- Two of these, 39 mm apart, hold the root of a fixed drone arm between two hub plates.
- The arm is a carbon tube of 16 mm outside diameter. Take its axis as datum.
- The plates' inner faces lie 10.5 mm above and below the axis. M2.5 bolts pass through both plates 10.5 mm to either side of it. Over the 3 mm of the inner clamp nearest the rotor, each plate has the tip of a window, up to 5.7 mm wide.
- At the inner position an upright steel sleeve, 5 mm in diameter, crosses the axis and sets the arm's length and twist. One part should serve both positions.
- Load: 21 N upward at the rotor puts 185 N on the outer clamp and 164 N on the inner. The tube must not turn or creep.
- Rain, spray and brackish water.
- 400 a year.

A plain saddle would leave the grip to chance, so I make a collar with a 1 mm slit on one side. The bolt through the slit closes it on the tube. The collar is 21 mm high and fills the gap between the plates, which back the 2.5 mm of metal above and below the bore. It is 28 mm wide and 8 mm thick. With the chamfers and the cross hole taken off, 185 N presses on the tube with only 185 / (16 × 7.4 − 20) = 1.9 MPa. At the inner clamp the windows leave a strip beside the cross hole, 1.45 mm wide and 2.5 mm high, without backing over 5.7 mm. Even as a beam under all 164 N it sees 164 × 5.7 / 4 / (1.45 × 2.5² / 6) = 155 MPa, and 6061-T6 yields at 240 MPa or more.

An extruded profile would suit the shape, but 400 slices of 8 mm are little more than 3 m a year, too little for a die. I mill it from 6061-T6 flat bar, bore and outline together, then drill and slit it on edge and anodise it. The 5.1 mm cross hole for the sleeve is in every piece, so there is one part to stock. A 0.3 mm chamfer keeps the bore's edge from cutting the carbon.

The model, in CadQuery:

```python
"""Tube clamp. A slit collar as high as the gap between the plates: the bolt across the slit squeezes the tube."""

import cadquery as cq

CLEAR = {2.5: 2.7, 3: 3.2, 4: 4.3}  # ISO 273 fine clearance holes
PLATE_GAP = 21
CLAMP_SCREW_Y = 10.5
CLAMP_T, CLAMP_W, CLAMP_SLIT, CLAMP_CHAMFER = 8, 28, 1, 0.3
SLEEVE_HOLE = 5.1
TUBE_D = 16

clamp = (
    cq.Workplane("XY")
    .box(CLAMP_T, CLAMP_W, PLATE_GAP)
    .edges("|X")
    .fillet(0.5)
    .faces(">X")
    .workplane(origin=(0, 0, 0))
    .hole(TUBE_D)
    .edges("%CIRCLE")
    .edges(cq.selectors.RadiusNthSelector(-1))
    .chamfer(CLAMP_CHAMFER)
)
slit = cq.Workplane("XY").box(CLAMP_T, CLAMP_W, CLAMP_SLIT, centered=(True, False, True))
clamp = (
    clamp.cut(slit)
    .faces(">Z")
    .workplane(origin=(0, 0, 0))
    .pushPoints([(0, CLAMP_SCREW_Y), (0, -CLAMP_SCREW_Y)])
    .hole(CLEAR[2.5])
    .faces(">Z")
    .workplane(origin=(0, 0, 0))
    .hole(SLEEVE_HOLE)  # in the inner clamp, the sleeve sets the arm's length and stands its motor upright
)

result = clamp
```
